A sprung thumb catch guards the release valve of a vacuum lifter, and its stem needs a guide that doesn't jam when the catch is pressed off-centre or pushed at its finger, 34 mm from the stem. Heights are from the top of an aluminium plate, 7.9 mm thick, with a reamed 9 mm hole: the stainless steel stem is 6.4 mm in diameter, the catch's underside rests at 24.3 mm and must stop after 6 mm of travel, a coil spring of 11 mm inside diameter stands on the plate round the guide, and a 9 mm clip on the stem stops against the guide flush with the plate's underside. Wet grit gets at it; 300 a year.

Length is what stops a short catch from jamming. The guide therefore uses all the height there is: through the plate, and up to 18.3 mm above it, where its top face also stops the catch after 6 mm. That makes 26.2 mm of bore, four times its 6.5 mm diameter. With 0.1 mm of play, the finger can rock by only 0.1 × 34 / 26.2 = 0.13 mm.

Brass runs well on a steel stem and doesn't rust. Seat and bore are turned in one chucking, so they are in line.

The lower part is 9.04 mm across, a heavy press fit in the plate, with a chamfer to start it. The fit closes the bore there by about 0.02 mm, which still leaves the stem 0.08 mm of play. Above, it is 10 mm. The small shoulder sets its height, and the spring has 0.5 mm a side.

CAD program (build123d, mm):

```python
"""Catch bush."""

from build123d import *

PLATE_8 = 7.94
RIGHT = (1, 0, 0)
BACK = (0, 1, 0)
UP = (0, 0, 1)
HANDLE_Z = 161
BLOCK_H = 34
BLOCK_TOP = HANDLE_Z + BLOCK_H / 2
DECK_Z = BLOCK_TOP + PLATE_8
CATCH_Z = 210.2
CATCH_TRAVEL = 6
CATCH_HOLE = 6.5
CATCH_BUSH_D, CATCH_BUSH_SEAT, CATCH_BUSH_H = 10, 9, CATCH_Z - CATCH_TRAVEL - DECK_Z


def at(point, way=UP, across=None):
    """A place whose z axis points along way, and whose x axis along across."""
    return Location(Plane(origin=point, z_dir=way, x_dir=across or (BACK if way[0] else RIGHT)))


def boss(d, start, way, length, mode=Mode.ADD):
    with Locations(at(start, way)):
        Cylinder(d / 2, length, align=(Align.CENTER, Align.CENTER, Align.MIN), mode=mode)


def drill(d, start, way, depth):
    boss(d, start, way, depth, Mode.SUBTRACT)


def disc(d, z0, z1):
    boss(d, (0, 0, z0), UP, z1 - z0)


def bore(d, z0, z1):
    drill(d, (0, 0, z0), UP, z1 - z0)


def rims(p, *ends):
    """The round edges at the lower (0) or upper (-1) end of a turned piece."""
    return [edge for end in ends for edge in p.edges().filter_by(GeomType.CIRCLE).group_by(Axis.Z)[end]]


with BuildPart() as p:
    disc(CATCH_BUSH_SEAT + 0.04, -PLATE_8, 0)
    chamfer(rims(p, 0), 0.4)
    disc(CATCH_BUSH_D, 0, CATCH_BUSH_H)
    bore(CATCH_HOLE, -PLATE_8, CATCH_BUSH_H)

result = p.part
```
